- Keeps sand and dust off two steel rods before a camera slider's rollers reach them, and leaves a trace of oil.
- The rods are 6 mm in diameter, parallel, with centres 43 mm apart. They stand 2 mm out of flat faces that are 41 mm apart.
- A plastic holder travels midway between them. It grips the wiper in a slot 2.2 mm wide, 24 mm high and 9.5 mm deep. The rods' centres lie 4.5 mm from the slot's floor.
- The wiper must not scrape the flat faces, and must add very little to a push of a few newtons.
- -10 to 45 °C, some rain. 600 a year, replaced by hand.

Felt holds oil and follows the rod without scratching it. A strip 3 mm thick pushed into the 2.2 mm slot is squeezed by about a quarter and needs no screw or glue.

It is 39.4 mm long, so each end stays 0.8 mm clear of the flat face. A straight end would touch only the rod's crown, so each end has a round notch that wraps it. The notch's radius is 2.6 mm against the rod's 3, which gives 0.4 mm of bite: enough to wipe, with little drag. The strip is 9 mm wide, centred on the rods, and covers them with 1.5 mm to spare on each side.

The outline is flat and the same all through, so it is die cut from sheet.

The part in CadQuery (millimetres):

```python
"""Wiper."""

import cadquery as cq

RAIL_H = 64
LIP = 11.5
ROD_D = 6
ROD_SUNK = 1
MID = RAIL_H / 2
ROD_Z = (LIP - ROD_SUNK, RAIL_H - LIP + ROD_SUNK)
WIPER_W = 9
WIPER_L = 39.4
WIPER_T = 3
WIPER_BITE = 0.4

rods = (
    cq.Workplane("XY")
    .pushPoints([(0, z - MID) for z in ROD_Z])
    .circle(ROD_D / 2 - WIPER_BITE)
    .extrude(WIPER_T)
)

wiper = cq.Workplane("XY").rect(WIPER_W, WIPER_L).extrude(WIPER_T).cut(rods)

result = wiper
```
